- Keeps a loose steel shield cup seated on its earthed base inside a motor's encoder cover.
- Shield: 20 g, round, 33.8 mm across its rim and centred on the shaft axis, flat top; vibration to 5 g tries to lift it with 1 N.
- Cover: a flat land, 7.6 x 14.6 mm, faces the shield's top at a distance of 3.4 mm once the cover is screwed down. The land is centred 7.5 mm to one side of the shaft axis, its long side across that offset.
- A signal lead runs through the same space and reaches up to 3 mm past the axis on that side; keep out of its way.
- The piece must stay on the cover when it is lifted off.
- Dry, up to about 91 °C, for the motor's life.
- 120,000 a year.

The shield needs a small steady push, and the gap varies with the tolerances of several pieces. Soft foam bridges it with little change in force, where a rigid post would either rattle or press hard.

The pad is 5 mm thick and is squeezed to 3.4 mm, about a third. Even if the gap opens by 0.5 mm it is still squeezed by 1.1 mm.

The pad presses 7.5 mm off the axis, so the shield would tip about its rim's edge on that side, 16.9 mm from the axis. To hold 1 N of lift at the axis, the pad must push with 1 x 16.9 / (16.9 - 7.5) = 1.8 N. At 7 x 14 mm it has about 97 mm² of area, so that takes 19 kPa. The foam must still give this when it is squeezed by only 1.1 mm. It lies 0.3 mm inside the land all round and ends 4 mm from the axis, 1 mm clear of the lead. The corners have 1 mm radii.

It is cut from self-adhesive sheet with a steel-rule die, and the adhesive holds it to the cover. How much push remains after long heat has to be tested.

The model, in CadQuery:

```python
"""Shield pad, at its free thickness. The origin is the middle of the face on the shield; the shaft axis is at x = 7.5."""

import cadquery as cq

PAD = (7, 14, 5)

pad = (
    cq.Workplane("XY")
    .box(*PAD, centered=(True, True, False))
    .edges("|Z")
    .fillet(1)
)

result = pad
```
